At the rear of a centrifuge, two brackets hold the 5 mm pins on which its lid turns. Each is fixed to the front of a 2 mm steel wall by two M4 screws put in from behind, 16 mm apart and 24 mm below the pin; the pin's axis lies 10.6 mm in front of the wall. The lid's arm, 34 mm wide, turns on the pin with a torsion spring inside it, whose 16 mm lower leg pushes back towards the wall. All this sits in a drain trough 45 mm wide, with its floor 33 mm below the pin, where spills may wet it. One hinge sees up to 20 N when the locked lid is pulled, and 4,000 brackets are needed a year.

Screws that come from behind need threads on the bracket, and nobody can hold a nut down in the trough. So the back plate has two 5.4 mm holes for clinched M4 nuts. It is 2 mm S235, laser-cut, bent and zinc plated against the wet.

The plate reaches 32 mm below the pin, which keeps it just off the trough's floor. It also gives the spring's lower leg a flat face to push on.

Two ears fold forward, 34.6 mm apart inside, so the 34 mm arm has 0.3 mm of play a side. Over the outsides the bracket is 38.6 mm, about 3 mm clear of the trough on each side. Each ear is 14 mm high, with a knuckle of 6 mm radius and a 5.1 mm hole at its upper front corner. Carrying the pin at both ends spares it the bending of a single ear, and 20 N is then a light load for the sheet.

The part in CadQuery (millimetres):

```python
"""Hinge bracket, lying on its back: z = 0 is the wall's front, z points forward and y up the wall, and the pin's axis is at y = 0.
HEM, BACK_Y, HINGE_Y and HINGE_Z are places in the centrifuge, where z is up and y points to the rear; its rear wall leans 4 degrees forward."""

import math
import cadquery as cq

HEM = 9
BACK_Y, BACK_LEAN = 145, 4
SHEET = 2
CLINCH_HOLE = 5.4
HINGE_Y = 120
HINGE_Z = 186
PIN_D = 5
KNUCKLE_R = 6
BRACKET_W = 38.6
BRACKET_SCREWS = [(-8, -24), (8, -24)]


def cos(degrees): return math.cos(math.radians(degrees))


def tan(degrees): return math.tan(math.radians(degrees))


def back(z): return BACK_Y - (z - HEM) * tan(BACK_LEAN)


BRACKET_REACH = (back(HINGE_Z) - HINGE_Y) * cos(BACK_LEAN) - SHEET  # from the hinge's axis to the rear wall

half, height, top = BRACKET_W / 2 - 2 * SHEET, 14, -2

base = (
    cq.Workplane("XY")
    .moveTo(0, top - 30 / 2)
    .rect(2 * half, 30)
    .pushPoints(BRACKET_SCREWS)
    .circle(CLINCH_HOLE / 2)
    .extrude(SHEET)
)

corner = (
    cq.Workplane("XZ", origin=(half, top, 0))
    .moveTo(0, 0)
    .threePointArc((2 * SHEET * cos(45), 2 * SHEET * (1 - cos(45))), (2 * SHEET, 2 * SHEET))
    .lineTo(SHEET, 2 * SHEET)
    .threePointArc((SHEET * cos(45), SHEET * (2 - cos(45))), (0, SHEET))
    .close()
    .extrude(height)
)

ear = (
    cq.Workplane("YZ", origin=(half + SHEET, 0, 0))
    .moveTo(top - height, 2 * SHEET)
    .rect(height, BRACKET_REACH - 2 * SHEET + KNUCKLE_R, centered=False)
    .extrude(SHEET)
)
knuckle = (
    cq.Workplane("YZ", origin=(half + SHEET, 0, BRACKET_REACH))
    .circle(KNUCKLE_R)
    .extrude(SHEET)
)
pin_hole = (
    cq.Workplane("YZ", origin=(half + SHEET, 0, BRACKET_REACH))
    .circle(PIN_D / 2 + 0.05)
    .extrude(SHEET)
)
side = ear.union(knuckle).cut(pin_hole).union(corner)

result = base.union(side).union(side.mirror("YZ"))
```
